Steel balls of 6 mm circulate through a linear guide's carriage. At each end they make a half turn in a plastic cap, and this part is the inner wall of that turn.

Datum: the axis of the turn, lying in the flat joint between cap and carriage.
- Ball centres run on a 5 mm radius in a way 6.4 mm across. The cap forms the outer wall.
- The cap has a half-round seat for this part, 2.95 mm radius and 9.12 mm long, centred on the ball path. In the middle of each end of the seat, a half-round recess of 1.45 mm radius, 0.64 mm deep, leaves room for a gate's stub.
- The carriage's end face closes the joint.
- Balls pass at up to 0.4 m/s in both directions, greased.
- It must stay in the cap on its own while the carriage is put together.
- Four go into each product, so 4,000 a year.

Moulded in one with the cap, this wall would be an undercut, so it is a separate half spool. Acetal runs quietly against steel balls and moulds cheaply at this number.

The spool has a 2.9 mm radius, 0.05 less than its seat. It is 9.2 mm long, 0.08 more than the seat, so it grips by its ends until the carriage shuts it in.

A groove of 3.2 mm radius, centred on the ball path, runs round it and leaves a waist of 1.8 mm radius. The ends beside the groove fill the seat. Parted at its flat face, the half spool has no undercut and drops out of a plain two-plate mould. The gate goes in the middle of one end, at the flat face, where the seat's recess takes a stub of less than 0.6 mm.

The model, in CadQuery:

```python
"""Return guide. Half a spool: the inner wall of a ball turn. Its cap holds it by its ends until the body shuts it in."""

import math

import cadquery as cq

BREAK = 0.3  # edge break and lead-in
TURN_R, RETURN_D = 5, 6.4
SPOOL_R = 2.9
SPOOL_H = 9.2

groove_z = math.sqrt((RETURN_D / 2) ** 2 - (TURN_R - SPOOL_R) ** 2)  # half the groove's width at the rim

result = (
    cq.Workplane("XZ")
    .moveTo(0, -SPOOL_H / 2)
    .lineTo(SPOOL_R - BREAK, -SPOOL_H / 2)
    .lineTo(SPOOL_R, -SPOOL_H / 2 + BREAK)
    .lineTo(SPOOL_R, -groove_z)
    .threePointArc((TURN_R - RETURN_D / 2, 0), (SPOOL_R, groove_z))
    .lineTo(SPOOL_R, SPOOL_H / 2 - BREAK)
    .lineTo(SPOOL_R - BREAK, SPOOL_H / 2)
    .lineTo(0, SPOOL_H / 2)
    .close()
    .revolve(180, (0, 0, 0), (0, 1, 0))
    .clean()
)
```
